- Carries the left hinge of a push handle on a floor cleaning robot and ties it to the frame.
- Datum: the hinge axis at the hinge's inner shoulder; x left, y rear, z up.
- Hinge: a 12 mm square end, 3.8 mm long, points inward from the datum. An M6 screw through its middle must find a thread on the inner side.
- Frame: a flat sheet at z −25 with M5 threads at (−15, −161.5) and (−15, −125.5). Inside x −7 the sheet ends at y −85.
- Load: 40 N·m about the hinge axis, either way.
- Keep clear: a 6 mm pin along x at y −72, z 10; a cover 14 mm above the axis; a well wall at x −10, behind y −82.
- Indoors, damp.
- Quantity: 3,000 a year.

The hinge stands 85 mm behind the last support, so the stay is a cantilever loaded in its own plane. An upright plate suits that. I cut it from 4 mm S355 and bend a foot 25 mm wide for the two M5 screws.

A 12.2 mm square hole takes the hinge's torque by shape. At 4 mm the plate is slightly thicker than the square end is long, so the M6 screw clamps the plate. A nut welded on the inner face takes that screw, and the stay is zinc-plated afterwards.

The weakest place is just behind the foot, where the bend's relief leaves 20 mm of height: 40,000 / (4 × 20² / 6) = 150 MPa, against 355 MPa at yield. Further back the plate is 27 mm high. Its top stays at z 4 under the crossing pin, whose lower side is at z 7, and rises to 12.4 round the hinge.

The part in FreeCAD (millimetres):

```python
"""Left stay. Screwed through the top plate into the frame side, it reaches back to the handle's hinge.

Drawn in the robot's coordinates: the brief's datum lies at (179, 55, 660), and the axes point the same way.
"""

import FreeCAD as App
import Part
from FreeCAD import Vector

SHEET, PLATE = 3, 4  # frame sheet, chassis plate
HANDLE_Y = 55
HANDLE_Z = 660
STAY_X = 179
LOCK_SQUARE = 12
ARM_R = 12.4
FRAME_X = 147
FRAME_FRONT = -195
FRAME_REAR = -42
FRAME_TOP = 632
FRAME_MID, FLANGE_X = (FRAME_FRONT + FRAME_REAR) / 2, FRAME_X + 17
CLEARANCE = {5: 5.5}


def prism(points, way):
    """An extrusion of the polygon through these points."""
    return Part.Face(Part.makePolygon(points + points[:1])).extrude(way)


def rounded(solid, radius, middles):
    """The solid with the edges that have these midpoints filleted."""
    edges = [e for e in solid.Edges if any(e.CenterOfMass.distanceToPoint(m) < 0.01 for m in middles)]
    return solid.makeFillet(radius, edges)


x, low, front, heel = STAY_X - PLATE, FRAME_TOP + SHEET, FRAME_MID + 4, -30
bend, top = low + 2 * PLATE + 1, HANDLE_Z + 4

# Bent sheet with an inside radius of one thickness
flange = prism([Vector(u, front, v) for u, v in [
    (FLANGE_X - 10, low), (STAY_X, low), (STAY_X, bend + 2),
    (x, bend + 2), (x, low + PLATE), (FLANGE_X - 10, low + PLATE)]], Vector(0, heel - front, 0))
middle = (front + heel) / 2
flange = rounded(flange, 2 * PLATE, [Vector(STAY_X, middle, low)])
flange = rounded(flange, PLATE, [Vector(x, middle, low + PLATE)])

# Upright plate that reaches back to the hinge
arm = prism([Vector(x, u, v) for u, v in [
    (front, bend), (heel + 5, bend), (heel + 5, low + 2), (HANDLE_Y + ARM_R, low + 2),
    (HANDLE_Y + ARM_R, HANDLE_Z + ARM_R), (HANDLE_Y - 16, HANDLE_Z + ARM_R),
    (HANDLE_Y - 40, top), (-70, top), (front, bend + 5)]], Vector(PLATE, 0, 0))
arm = rounded(arm, 8, [Vector(x + PLATE / 2, HANDLE_Y + ARM_R, low + 2)])
arm = rounded(arm, 10, [Vector(x + PLATE / 2, u, v) for u, v in [
    (HANDLE_Y + ARM_R, HANDLE_Z + ARM_R), (HANDLE_Y - 16, HANDLE_Z + ARM_R), (HANDLE_Y - 40, top), (-70, top)]])

stay = flange.fuse(arm).removeSplitter()

square = LOCK_SQUARE + 0.2
lock = Part.makeBox(PLATE + 2, square, square, Vector(x - 1, HANDLE_Y - square / 2, HANDLE_Z - square / 2))
# Clearance holes for the M5 screws
holes = [Part.makeCylinder(CLEARANCE[5] / 2, PLATE + 2, Vector(FLANGE_X, FRAME_MID + k, low - 1)) for k in (12, 48)]
stay = stay.cut([lock] + holes)

result = stay
Part.show(result)
```
